- A toy crane has two A-shaped frames side by side on top of its jib. This part joins them near their tips and anchors two string stays that run to the front of the jib.
- Datum: midway between the frames; their inner faces are 10 mm to each side.
- Each frame is 2.5 mm thick and has an upright slot 5.91 mm high and 2.5 mm wide.
- A 2.3 x 5 mm tapping screw with a 4.4 mm head comes in at the middle of each slot, from the frame's outer face.
- The stays are 0.8 mm string. They start 4 mm to each side of the middle and run forward to points 102.5 mm ahead, 28 mm lower and 11.25 mm to each side.
- The child ties them just taut by hand; allow 2 N in each.
- The frames must stay upright and parallel.
- Indoor use. Yearly need: 30,000.

The stays pull almost straight forward, so the tie stands upright across the frames and the strings pass through its face. A knot behind each hole is the whole anchor.

I laser cut it from 2.5 mm plywood, 20 mm long between shoulders and 8 mm high. Its 6 mm tabs fill the frames' slots, and the 1 mm shoulders above and below keep the frames 20 mm apart. Each tab is slit for a tapping screw, which stops the frames from leaning outward.

The two eyes are 2 mm wide, easy to thread with 0.8 mm string and still small enough to stop a double knot. At 4 mm from the middle they stay 2 mm clear of the slits' ends. With 2 N on each, the moment at an eye is 2 x 6 = 12 N·mm on 6 mm of remaining height, about 2 MPa.

CAD program (FreeCAD, mm):

```python
"""Peak tie, drawn lying flat: x runs across the frames from midway between them, y is up in the crane, and z is forward from the rear face."""

import FreeCAD as App
import Part
from FreeCAD import Vector

T = 2.5
NARROW_TAB = 6
LEAD_IN = 0.4  # on the corners of each tab
SLIT_W, SLIT_DEPTH = 1.8, 5.5
JIB_W = 25
EYE_D = 2
TIE_H = 8
TIE_EYE_Y = 4


def plywood(face):
    return face.extrude(Vector(0, 0, T))


tip = JIB_W / 2
edge = tip - T

# The right edge from bottom to top, with its tab; a slit in it takes a screw's point
right = [
    Vector(edge, -TIE_H / 2),
    Vector(edge, -NARROW_TAB / 2),
    Vector(tip - LEAD_IN, -NARROW_TAB / 2),
    Vector(tip, -NARROW_TAB / 2 + LEAD_IN),
    Vector(tip, -SLIT_W / 2),
    Vector(tip - SLIT_DEPTH, -SLIT_W / 2),
    Vector(tip - SLIT_DEPTH, SLIT_W / 2),
    Vector(tip, SLIT_W / 2),
    Vector(tip, NARROW_TAB / 2 - LEAD_IN),
    Vector(tip - LEAD_IN, NARROW_TAB / 2),
    Vector(edge, NARROW_TAB / 2),
    Vector(edge, TIE_H / 2),
]
left = [Vector(-p.x, -p.y) for p in right]  # the same edge, turned half round

tie = plywood(Part.Face(Part.makePolygon(right + left + right[:1])))
for x in (-TIE_EYE_Y, TIE_EYE_Y):
    tie = tie.cut(Part.makeCylinder(EYE_D / 2, T, Vector(x, 0, 0)))  # for the front stays

result = tie
Part.show(result)
```
